Buyers of a small servo must be able to read its type and voltage after mounting, when only the top shows. Sizes are from the output shaft's axis, with x toward the motor end.

- The flat on top is 16.9 mm wide, centred on the axis, and ends at x = 23.9.
- A round boss, 11.9 mm across with a 0.25 mm radius at its foot, stands on the axis.
- The plastic roof is 1.3 mm thick, and 1.0 over three round seats. A recess may be moulded to suit the label if at least 0.8 mm remains.
- It must not lift when rubbed by fingers, dust or grease, from -20 to +60 °C.
- As much printed area as fits.
- 20,000 a year.

Self-adhesive PET film resists grease and rubbing better than paper, and an etched flexible die cuts it cleanly in this quantity. A steel-rule die won't do: the rule can't be bent to the 0.3 mm corners, nor set on both sides of the points beside the boss, which are 0.85 mm wide at their ends.

The label is 20.3 x 15.4 mm, from x = 1.85 to 22.15. That leaves about 0.75 mm of flat at each side and 1.8 mm at the motor end for the edge of a recess. Toward the shaft it is cut to an arc of 7.1 mm radius, 0.9 mm clear of the boss's foot, so the print area reaches round the boss instead of stopping short of it.

At 0.2 mm thick it lies flush in a recess of the same depth, where nothing catches its edge, and 1.1 mm of roof remains, or 0.8 over the seats. The corners are rounded by 0.3 mm, because sharp points of film lift first.

The model, in build123d:

```python
"""Label. Here x starts at the middle of the case and runs away from the motor end, so the output shaft's axis is at x = 10.05; z = 0 is the glued face."""

from build123d import *

LENGTH = 40.3
WIDTH = 20.2
LABEL_X0 = -12.1
LABEL_X1 = 8.2
LABEL_W = 15.4
LABEL_ARC_R = 7.1
LABEL_T = 0.2
OUTPUT_AT = (LENGTH / 2 - WIDTH / 2, 0)


def label_outline(more=0.0):
    with BuildSketch() as label:
        with Locations(((LABEL_X0 + LABEL_X1) / 2, 0)):
            Rectangle(LABEL_X1 - LABEL_X0 + 2 * more, LABEL_W + 2 * more)
        with Locations(OUTPUT_AT):
            Circle(LABEL_ARC_R - more, mode=Mode.SUBTRACT)
        fillet(label.vertices(), 0.3 + more)
    return label.sketch


with BuildPart() as label:
    extrude(label_outline(), amount=LABEL_T)

result = label.part
```
